- Holds a rubber skirt along the lower edge of a splash guard on a waterjet cutting machine. The skirt bridges the gap to the tank's rim.
- The guard's panel is 2 mm stainless sheet, 998 mm long. The skirt is 3 mm EPDM and lies on the panel's wet upper side.
- Datum: a line of five 4.1 mm holes through panel and skirt, at 0, ±225 and ±450 mm from the panel's middle.
- The skirt's upper edge lies 12 mm above this line. The panel ends 13 mm below it, and from there the skirt must hang free.
- A second guard starts 2 mm beyond the panel's end.
- Load: the skirt's weight and splashes. The guard is lifted off by hand for each new plate.
- Water and garnet all day.
- 120 a year.

Rivet heads of 7 mm, 225 mm apart, would hold the rubber at five spots only. It would gape between them and could tear at the holes. A continuous strip spreads their grip over the whole length.

I cut it flat by laser from 2 mm stainless 304, the same gauge as the guard, so no other sheet is needed. The five 4.1 mm holes come from the same cut, and at 120 a year no tool is called for. It is passivated, because it stays wet.

The strip is 20 mm wide with the rivets in its middle. It reaches 10 mm to either side, so it ends 2 mm inside the skirt's upper edge and 3 mm short of the panel's lower edge. The rubber is thus backed by steel wherever it is clamped, and bends freely below. At 998 mm the strip is as long as the panel and leaves the gap to the next guard open.

The part in CadQuery (millimetres):

```python
"""Skirt strip, as it lies on the guard, sloping down at 35 degrees toward the tank.

The origin is not on the line of holes, but 13 mm above the middle of the tank's front rim: x runs along the guard from its middle, y into the tank, z up.
The crease is the bend in the guard's panel, 137 mm up the slope from the holes.
"""

import math
import cadquery as cq

X = cq.Vector(1, 0, 0)
GUARD_L = 998
GUARD_T = 2
GUARD_CREASE = (-180, 118)
GUARD_LOW_ANGLE = 35
SKIRT_T = 3
SKIRT_RIVET = 137
STRIP_W, STRIP_T = 20, 2  # clamps the skirt
RIVET_XS = (-450, -225, 0, 225, 450)

GUARD_SLOPE = cq.Vector(0, math.cos(math.radians(GUARD_LOW_ANGLE)), -math.sin(math.radians(GUARD_LOW_ANGLE)))
GUARD_UP = X.cross(GUARD_SLOPE)


def on_guard(x, down, up=0):
    """A point so far down the lower panel from the crease, and so far above its underside."""
    return cq.Vector(x, *GUARD_CREASE) + GUARD_SLOPE * down + GUARD_UP * up


result = (
    cq.Workplane(cq.Plane(on_guard(0, SKIRT_RIVET, GUARD_T + SKIRT_T), X, GUARD_UP))
    .rect(GUARD_L, STRIP_W)
    .pushPoints([(x, 0) for x in RIVET_XS])
    .circle(4.1 / 2)
    .extrude(STRIP_T)
)
```
